A drone motor's rotor hangs on this shaft, which turns at 4,300 rpm in rain and dust and carries 245 N of upward pull and, when a blade is knocked, 25 N m of bending; the motor's 9.5 N m of torque goes from the magnets to the propeller through the rotor's cap, not through the shaft. In mm above the motor's foot, two bearings of 15 bore span 4 to 13 and 24.5 to 33.5; a wave washer, 17 × 20.5 and 1.5 high, presses on the upper one with 80 N, and a 0.5 shim and a standard 15 mm circlip lie under the lower. The rotor's cap has a 12 bore, rests at 39.5 and brings four M4 screws on a 24 circle, the propeller's 12 bore starts at 50, and a small cover is held to the lower end by an M3 screw and needs the room below 1; 1,500 shafts a year.

The upper bearing's inner ring must slide under its spring without wearing the shaft, in the wet. That asks for a hard, rust-resistant journal: stainless 420, turned soft, hardened, then ground to 14.99.

A flange 32 across and 4.5 thick takes the cap's four screws, so the rotor comes off without a press. Below it a collar of 16.4 centres the washer and stops 0.2 above the bearing, which catches the rotor in a hard landing. Above it a spigot of 11.98 passes through the cap and stands 2.5 into the propeller.

The pull and the washer's preload reach the circlip through a groove wall 0.345 deep: 245 + 80 N on 16 mm² is about 20 MPa. An 8 mm bore, 36 deep, saves weight. At the grinding relief, 14.6 outside and 8 inside, a knock of 25 N m gives 25,000 × 7.3 / 2,023 = 90 MPa.

The part in CadQuery (millimetres):

```python
"""Shaft."""

from math import cos, radians, sin
import cadquery as cq

PITCH = {2.5: 0.45, 3: 0.5, 4: 0.7}
LEAD_IN = 0.5
DIAGONALS = (45, 135, 225, 315)
BEARING_ID = 15
BEARING_W = 9
LOWER_BEARING = 4
UPPER_BEARING = 24.5
JOURNAL_D = BEARING_ID - 0.01  # g5: the upper ring slides under its spring, and the bell pulls off without a press
COLUMN_TOP = UPPER_BEARING + BEARING_W
WAVE_FITTED = 1.5
COLLAR_D, COLLAR_LOW, COLLAR_ROOT = 16.4, COLUMN_TOP + 0.2, 0.3  # centres the spring, and stops the bell in a hard landing
SHAFT_END, SHAFT_TOP, SHAFT_BORE, SHAFT_BORE_DEPTH, SHAFT_THREAD = 1, 52.5, 8, 36, 7.5
SHAFT_FLANGE_D, SHAFT_FLANGE_LOW, HUB_LOW, SPIGOT_D, SPIGOT_PLAY = 32, COLUMN_TOP + WAVE_FITTED, 39.5, 12, 0.02
RELIEF_L, RELIEF_DEPTH, RELIEF_R, RELIEF_RAMP = 2, 0.2, 0.6, 0.75  # DIN 509 E
SHIM_T = 0.5
CLIP_T, CLIP_GROOVE_D, CLIP_GROOVE_W = 1, 14.3, 1.1  # DIN 471 for a shaft of 15
CLIP_LOW = LOWER_BEARING - SHIM_T - CLIP_T  # the groove's wall that carries the thrust
HUB_BOLT_R = 12


def polar(r, angle):
    return r * cos(radians(angle)), r * sin(radians(angle))


HUB_BOLTS = [polar(HUB_BOLT_R, a) for a in DIAGONALS]


def turned(*points):
    """Half section (radius, height) revolved about Z."""
    return cq.Workplane("XZ").polyline(points).close().revolve(360, (0, 0, 0), (0, 1, 0))


def blind_thread(size, depth):
    """Room of a blind tapped hole, down from its mouth, with the tap drill's run-out."""
    drill = cq.Workplane("XY").circle((size - PITCH[size]) / 2).extrude(-(depth + 3 * PITCH[size]))
    return cq.Workplane("XY").circle(size / 2).extrude(-depth).union(drill)


journal, spigot, flange, c = JOURNAL_D / 2, (SPIGOT_D - SPIGOT_PLAY) / 2, SHAFT_FLANGE_D / 2, LEAD_IN
groove_top, relief = CLIP_LOW + CLIP_GROOVE_W, journal - RELIEF_DEPTH
shaft = turned(
    (0, SHAFT_END), (journal - c, SHAFT_END), (journal, SHAFT_END + c), (journal, CLIP_LOW),
    (CLIP_GROOVE_D / 2, CLIP_LOW), (CLIP_GROOVE_D / 2, groove_top), (journal, groove_top),
    (journal, COLLAR_LOW - RELIEF_L), (relief, COLLAR_LOW - RELIEF_L + RELIEF_RAMP), (relief, COLLAR_LOW),
    (COLLAR_D / 2, COLLAR_LOW), (COLLAR_D / 2, SHAFT_FLANGE_LOW), (flange, SHAFT_FLANGE_LOW),
    (flange, HUB_LOW - c), (flange - c, HUB_LOW), (spigot, HUB_LOW), (spigot, SHAFT_TOP - c), (spigot - c, SHAFT_TOP), (0, SHAFT_TOP))
for z, radius in ((COLLAR_LOW, RELIEF_R), (SHAFT_FLANGE_LOW, COLLAR_ROOT), (HUB_LOW, RELIEF_R)):
    shaft = (
        shaft.edges("%CIRCLE")
        .edges(cq.selectors.BoxSelector((-1, -1, z - 0.1), (1, 1, z + 0.1)))
        .edges(cq.selectors.RadiusNthSelector(0))
        .fillet(radius)
    )

shaft = (
    shaft
    .cut(cq.Workplane("XY", origin=(0, 0, SHAFT_TOP)).circle(SHAFT_BORE / 2).extrude(-SHAFT_BORE_DEPTH))
    .cut(blind_thread(3, SHAFT_THREAD).rotate((0, 0, 0), (1, 0, 0), 180).translate((0, 0, SHAFT_END)))
    .cut(
        cq.Workplane("XY", origin=(0, 0, HUB_LOW))
        .pushPoints(HUB_BOLTS)
        .circle(4 / 2)
        .extrude(-(HUB_LOW - SHAFT_FLANGE_LOW))
    )
)

result = shaft
```
